A painted ABS cover, 3 mm thick, closes the front of a robot's base. It stands on an aluminium floor and must be held down without a screw showing. Design the block that links the two near the front; there is one on each side of the middle, so 120 a year.

Datum: on the floor's top face, at the cover's inside. From here the cover rises and leans inward by roughly 3 mm over 24 mm; it is slightly curved across. The floor is 3 thick and has a 6 mm hole, 12 inboard of the datum, for a flanged M4 × 10 screw from below. The cover is lined up by its seams before that screw is tightened.

Available room: 40 inboard, 44 wide, 30 high. If someone leans on the cover with 100 N, half may come onto each block. The cover comes off only for repair.

Holding down an ABS cover invisibly means joining the block to its inside, so the block is ABS too and is cemented there. It is filament printed, standing on its foot; no mould pays at this size and number.

The outer face copies the cover's lean and curve with a 0.2 mm gap for cement. At 36 wide and 24 high it gives about 860 mm² of joint, so 50 N loads the cement with only 0.06 MPa.

The foot reaches 20 inboard, which leaves 5.5 mm of plastic behind the 5 mm hole at 12. An M4 insert, 8 long, is melted in from below. The screw passes the 3 mm floor and enters it by 7. The floor's 6 mm hole lets the block follow the cover by 1 mm in any direction. The upper inboard edge is bevelled at 45°.

The model, in CadQuery:

```python
"""Front dome block."""

import math
import cadquery as cq

WALL = 3  # formed ABS covers
BOND = 0.2  # glue line on curved faces
INSERT_L = {3: 6, 4: 8}
BASE_ROWS = [(289, 40, -281, 40, 242, 3.05, 3.0), (285, 125, -275, 125, 237, 3.05, 3.0), (282, 175, -270, 175, 231, 3.08, 3.0), (279, 221, -262, 221, 222, 3.12, 3.0),
             (273, 260, -244, 270, 212, 3.3, 3.0), (259, 296, -212, 322, 202, 3.65, 3.05), (233, 320, -167, 374, 193, 4.2, 3.1), (202, 332, -116, 418, 182, 4.9, 3.1),
             (170, 338, -66, 452, 164, 5.0, 3.1), (140, 341, -10, 481, 130, 4.4, 3.1)]
BASE_TAPER = 2.5  # degrees by which its sides close in toward the back
GAP_TOP = 221
DOME_BLOCK, DOME_BLOCK_AT, DOME_SCREW = (20, 36, 24), 70, [(-12, 0)]  # two in front and one at each side, so far from the middle
DECK_Z = GAP_TOP + WALL


def blend(rows, count, size=lambda row: row):
    """That many rows at even steps along a smooth curve through the given ones."""
    knots = [0]
    for a, b in zip(rows, rows[1:]):
        knots.append(knots[-1] + math.dist(size(a), size(b)))
    steps = [b - a for a, b in zip(knots, knots[1:])]
    columns = []
    for values in zip(*rows):
        rates = [(b - a) / h for a, b, h in zip(values, values[1:], steps)]
        carry, bends = [0], [0]
        for k in range(1, len(steps)):
            pivot = 2 * (steps[k - 1] + steps[k]) - steps[k - 1] * carry[-1]
            carry.append(steps[k] / pivot)
            bends.append((6 * (rates[k] - rates[k - 1]) - steps[k - 1] * bends[-1]) / pivot)
        bends.append(0)
        for k in range(len(steps) - 1, 0, -1):
            bends[k] -= carry[k] * bends[k + 1]
        column = []
        for i in range(count):
            s = knots[-1] * i / (count - 1)
            k = min(sum(knot <= s for knot in knots), len(steps)) - 1
            t = (s - knots[k]) / steps[k]
            column.append((1 - t) * values[k] + t * values[k + 1] - steps[k] ** 2 * t * (1 - t) * ((2 - t) * bends[k] + (1 + t) * bends[k + 1]) / 6)
        columns.append(column)
    return list(zip(*columns))


def oval(front, rear, half, n, middle, count=48):
    """Points (x, y) round a rounded square; n is 2 for an ellipse and grows with the fullness; (in front, behind) if they differ."""
    points = []
    for k in range(count):
        c, s = math.cos(math.tau * k / count), math.sin(math.tau * k / count)
        power = n[c < 0] if isinstance(n, tuple) else n
        r = (abs(c) ** power + abs(s) ** power) ** (-1 / power)
        points.append((middle + r * c * (front - middle if c > 0 else middle - rear), r * s * half))
    return points


def skin(rings, inset=0.0):
    """The solid lofted through flat rings of points, which run anticlockwise about the way they follow each other; inset moves its skin inward."""
    wires, count = [], len(rings[0])
    for j, ring in enumerate(rings):
        before, after = rings[max(j - 1, 0)], rings[min(j + 1, len(rings) - 1)]
        points = []
        for k, point in enumerate(ring):
            along = ring[(k + 1) % count] - ring[k - 1]
            points.append(point - along.cross(after[k] - before[k]).normalized() * inset)
        if j in (0, len(rings) - 1):
            up = (ring[count // 3] - ring[0]).cross(ring[2 * count // 3] - ring[0]).normalized()
            level = sum(p.dot(up) for p in points) / count
            points = [p - up * (p.dot(up) - level) for p in points]
        curve = cq.Edge.makeSpline(points, periodic=True, parameters=list(range(count + 1)))
        wires.append(cq.Wire.assembleEdges([curve]))
    return cq.Solid.makeLoft(wires)


def base_rings(rows, count):
    slope = math.tan(math.radians(BASE_TAPER))
    return [[cq.Vector(x, y * (1 + slope * x / half), zr + (zf - zr) * (x - rear) / (front - rear)) for x, y in oval(front, rear, half, (nf, nr), (front + rear) / 2)]
            for front, zf, rear, zr, half, nf, nr in blend(rows, count, lambda row: row[:4])]


def base_body(inset=0.0):
    return skin(base_rings(BASE_ROWS, 22), inset)


def footing(body, start, z):
    """A level frame at that height, plumb with the skin's inside where a line forward from start leaves the body; x points outward."""
    way = cq.Vector(1, 0, 0)
    line = cq.Edge.makeLine(start, start + way * 400)
    point = max(line.intersect(body).Vertices(), key=lambda v: v.X).Center()
    normal = body.facesIntersectedByLine(start, way, direction="AlongAxis")[0].normalAt(point)
    inside = point - normal * WALL
    return cq.Location(cq.Plane(origin=(inside.x, inside.y, z), xDir=(normal.x, normal.y, 0), normal=(0, 0, 1)))


def make_front_dome_block():
    """Cemented inside the dome, and screwed from under the dome's floor."""
    depth, width, height = DOME_BLOCK
    frame = footing(base_body(), cq.Vector(0, -DOME_BLOCK_AT, DECK_Z), DECK_Z)
    screw_holes = cq.Workplane("XY").pushPoints(DOME_SCREW).circle((4 + 1) / 2).extrude(INSERT_L[4] + 3)
    return (
        cq.Workplane("XZ")
        .polyline([(-depth, 0), (WALL, 0), (WALL, height), (-depth / 2, height), (-depth, height - depth / 2)])
        .close()
        .extrude(width / 2, both=True)
        .intersect(cq.Workplane(obj=base_body(WALL + BOND).moved(frame.inverse)))
        .cut(screw_holes)
    )


result = make_front_dome_block()
```
